- Lets an infrared wall sensor look out through a robot's bumper, and keeps dust and water out.
- The bumper's wall is PC-ABS, 2.2 mm thick, and leans in 2°. Its outer radius is 175.1 mm at the window's centre, 47 mm above the floor.
- Hole: 34 mm high, with round ends, centred 75° from straight ahead. Its sides run straight across the robot, 15° off square to the wall, and leave a clear way 15 mm wide.
- Sensor: fixed to the chassis, face at radius 167.5 mm, 11 mm wide and 26 mm high. The bumper moves 4 mm rearward, which brings the window about 1 mm nearer to it.
- It scrapes along walls and furniture, so it must sit flush and not push in.
- 200,000 a year.

The sensor needs a clear infrared path, and the wall needs its smooth outside back. An infrared-passing polycarbonate does both, and can be welded to the PC-ABS around it.

The pane is 14.5 x 33.5 mm, 0.25 mm a side smaller than the clear way. With only 0.05 mm a side it does not fit: because the wall leans, the clear way of the askew hole slants, and an upright pane of that size overlaps the hole's edge by up to 0.13 mm at the upper rear and 0.10 mm at the lower front. The other 0.2 mm a side leaves at least 0.07 mm at those two corners; where the hole's sides run askew, the gap then opens to about 1 mm, with the flange behind it. It follows the wall's cone, so it sits flush. It is as thick as the wall, 2.2 mm.

Behind it a flange 1.2 mm thick overlaps the wall by 0.8 to 1.7 mm and is the welding face. Because the flange goes on from inside, a scrape could only push the window in against the weld, so that weld carries the knocks.

The flange is a ring, not a plate: its middle is open, so the sensor looks through an even 2.2 mm. With the bumper pressed, about 2.5 mm remains between the flange and the sensor's top, where the wall leans closest.

CAD program (CadQuery, mm):

```python
"""Side window, drawn facing straight ahead (-x); it is fitted turned 75 degrees to the side.

The origin is on the robot's upright axis, at the floor.
"""

import math
import cadquery as cq


def tan(degrees):
    return math.tan(math.radians(degrees))


WALL = 2.2
BODY_R = 176
LEAN = 2
SKIRT_Z = 20
RIM_Z = 79
SIDE_WINDOW = (15, 34)
SIDE_WINDOW_Z = 47


def wall_r(z):
    """Outer radius of the leaning wall."""
    return BODY_R - (z - SKIRT_Z) * tan(LEAN)


def leaning_wall(inset, z0=SKIRT_Z, z1=RIM_Z):
    """The body's cone, so far inside its outer face."""
    return (
        cq.Workplane("XZ")
        .polyline([(0, z0), (wall_r(z0) - inset, z0), (wall_r(z1) - inset, z1), (0, z1)])
        .close()
        .revolve(360, (0, 0, 0), (0, 1, 0))
    )


def window_hole(size, z, grow=0.0, depth=(169, 200)):
    return (
        cq.Workplane("YZ", origin=(-depth[1], 0, z))
        .slot2D(size[1] + 2 * grow, size[0] + 2 * grow, 90)
        .extrude(depth[1] - depth[0])
    )


def sensor_window(size, z):
    inside = leaning_wall(WALL)
    pane = window_hole(size, z, grow=-0.25).intersect(leaning_wall(0)).cut(inside)  # clears the askew hole, which slants as the wall leans
    flange = window_hole(size, z, grow=1.5).intersect(inside).cut(leaning_wall(WALL + 1.2))  # welding flange
    opening = window_hole(size, z, grow=-1.5).intersect(inside)
    return pane.union(flange).cut(opening)


result = sensor_window(SIDE_WINDOW, SIDE_WINDOW_Z)
```
